- Surrounds the cuvette in a lab instrument: gives the fingers room, catches drips and keeps out daylight.
- Datum: cuvette axis, at the top face of the cuvette holder; y to the rear (mm).
- Holder below: pocket 12.8 square, with a drain. M3 threads at (±16, 19) and (0, 19).
- The middle screw also holds a leaf spring, 5.5 wide, that lies on the well's floor and dips into the pocket from y 10 forwards.
- Panel above: its underside rises 20.5 degrees to the rear and passes z 25.3 at y 0. A lip 71 wide and 80 along the slope hangs 3 below it, from y −45 to 31.
- Room: 89 wide, from y −54 to 42.
- Wiped with 70% ethanol.
- One per instrument, 1,000 a year.

Drips and daylight both ask for a closed black tub, and a slanted rim on thin walls suits moulding. I choose black ABS with 2 mm walls and floor. The sides open upwards by 1 degree, so the core draws straight out.

The tub is 80 x 86 mm at its foot, which leaves the panel's lip inside it. The rim follows the slope 0.6 mm below the panel, so the two never press on each other. The lip overlaps the rim by 2.4 mm, and light has to turn twice to get in. That makes the wall 6 mm high in front and 38 mm at the rear.

The floor opening is 15 x 20.5 mm. It clears the pocket and runs back to y 13, so the leaf can bend down into it. Three 3.4 mm holes take the screws.

The model, in OpenSCAD:

```openscad
// Cuvette well.

$fn = 96;

eps = 0.01;
clear_3 = 3.4;
brow_y = -177;
brow_z = 167;
slope = 20.5;
recess = 5;
deck_z = 66;
chamber_h = 74;
hood_t = 1.5;
holder_h = 25.5;
cuvette_y = -95;
holder_z = deck_z + chamber_h + hood_t;

well_t = 2;
well_x = [-40, 40];
well_y = [-50, 36];
well_h = 50;
well_screws = [for (x = [-16, 16]) [x, 19]];
leaf_screw = [0, 19];

function grown(ends, by) = [ends[0] - by, ends[1] + by];

// A rectangle with corners r, extruded from z[0] to z[1] and narrowing by the draft angle.
module block(x, y, z, r, angle = 0) {
    h = z[1] - z[0];
    hull()
        for (cx = grown(x, -r), cy = grown(y, -r))
            translate([cx, cy, z[0]])
                cylinder(r1 = r, r2 = r - h * tan(angle), h = h);
}

module holes(points, d, depth) {
    for (p = points)
        translate([p[0], p[1], -eps])
            cylinder(d = d, h = depth + 2 * eps);
}

// Everything from 0.6 below the sloping panel's underside upwards.
module above_panel() {
    translate([0, brow_y - cuvette_y, brow_z - holder_z - holder_h])
        rotate([slope, 0, 0])
            translate([-100, 0, -recess - 0.6])
                cube([200, 200, 100]);
}

module well_outside() {
    difference() {
        block(well_x, well_y, [0, well_h], 5, -1);
        above_panel();
    }
}

difference() {
    well_outside();
    block(grown(well_x, -well_t), grown(well_y, -well_t), [well_t, well_h], 3, -1);
    block([-7.5, 7.5], [-7.5, 13], [-eps, well_t + eps], 1);
    holes([each well_screws, leaf_screw], clear_3, well_t);
}
```
